The main battery switch of a vehicle sits behind an opening in a removable side panel, but must stay on the frame when that panel comes off. This part holds it. The switch has a flange 76 mm square with four M4 screws on a 60 mm square, and a body of 50 mm diameter behind it. Its axis is level, 113 mm above the frame's base plate. The base plate has two M6 threads, 30 mm inboard of the flange's seat and 24 mm either side of the axis. A hand on the knob may push with 100 N. We build 150 vehicles a year.

One bend gives both faces: a foot on the base plate and an upright for the switch. I cut it by laser from 3 mm S235 and fold it with a 3 mm inner radius. It is as wide as the flange, 76 mm.

The push tips the upright inboard, and the foot carries the moment back to its screws. It bends most there, where the two holes narrow it, 111.5 mm below the switch's axis at the middle of its thickness: 100 × 111.5 = 11.2 N m on (76 - 2 × 6.6) × 3² / 6 = 94 mm³, or 118 MPa. That is half the 235 MPa at which S235 yields, so no ribs are needed.

A 52 mm hole lets the body through. The four M4 threads are cut in the upright, because nuts behind it would be out of reach beside the live studs. The foot runs 46 mm inboard, past its two 6.6 mm holes. Zinc plating protects it.

The model, in FreeCAD:

```python
"""Switch bracket. It holds the main switch to the frame, so that the side comes off without a live lead.

Drawn in its place on the vehicle: x points outward to the side panel, y runs along the vehicle, and z goes up from the floor.
The base plate's top is z = 37, the flange's seat is x = 431, and the switch's axis lies at y = 300, z = 150.
"""

import FreeCAD as App
import Part
from FreeCAD import Vector
import math

HALF_W = 460
SKIRT_Z = 26
SKIN = 3
SWITCH_Y = 300
SWITCH_Z = 150
SWITCH_CUP, SWITCH_BODY, SWITCH_SCREWS = (76, 24), (50, 28), [(u, v) for u in (-30, 30) for v in (-30, 30)]  # across and deep
SWITCH_X = HALF_W - SKIN - 2 - SWITCH_CUP[1]  # the face of its bracket
BASE_T = 8
BASE_Z = SKIRT_Z + SKIN + BASE_T
SWITCH_SECTION = [(SWITCH_X - 46, BASE_Z + 1.5), (SWITCH_X - 1.5, BASE_Z + 1.5), (SWITCH_X - 1.5, SWITCH_Z + SWITCH_CUP[0] / 2)]
SWITCH_FOOT_SCREWS = [(SWITCH_X - 30, SWITCH_Y + v) for v in (-24, 24)]
CLEAR = {3: 3.4, 4: 4.5, 5: 5.5, 6: 6.6, 8: 9, 10: 11}


def bore(part, places, d, depth, direction):
    """Holes in the part, going down from each place."""
    return part.cut([Part.makeCylinder(d / 2, depth, place, direction) for place in places])


def fold(points, thickness, radius, width, y=0):
    """Bent sheet, width long along y: the (x, z) points run along the middle of its thickness.

    The sheet runs along +x, then turns up along +z.
    """
    (start_x, foot_z), (wall_x, _), (_, end_z) = points
    half = thickness / 2
    outer = radius + thickness
    side = y - width / 2
    # centre of the bend
    cx = wall_x - half - radius
    cz = foot_z + half + radius

    def at(x, z):
        return Vector(x, side, z)

    def bend(r):
        m = r * math.sqrt(0.5)
        return Part.Arc(at(cx, cz - r), at(cx + m, cz - m), at(cx + r, cz)).toShape()

    section = Part.Wire([
        Part.makeLine(at(start_x, foot_z - half), at(cx, foot_z - half)),
        bend(outer),
        Part.makeLine(at(wall_x + half, cz), at(wall_x + half, end_z)),
        Part.makeLine(at(wall_x + half, end_z), at(wall_x - half, end_z)),
        Part.makeLine(at(wall_x - half, end_z), at(wall_x - half, cz)),
        bend(radius),
        Part.makeLine(at(cx, foot_z + half), at(start_x, foot_z + half)),
        Part.makeLine(at(start_x, foot_z + half), at(start_x, foot_z - half)),
    ])
    return Part.Face(section).extrude(Vector(0, width, 0))


face = Vector(SWITCH_X, SWITCH_Y, SWITCH_Z)
bracket = fold(SWITCH_SECTION, 3, 3, SWITCH_CUP[0], SWITCH_Y)
bracket = bore(bracket, [face], SWITCH_BODY[0] + 2, 3, Vector(-1, 0, 0))
bracket = bore(bracket, [face + Vector(0, u, v) for u, v in SWITCH_SCREWS], 4, 3, Vector(-1, 0, 0))
bracket = bore(bracket, [Vector(x, y, BASE_Z + 3) for x, y in SWITCH_FOOT_SCREWS], CLEAR[6], 3, Vector(0, 0, -1))

result = bracket
Part.show(result)
```
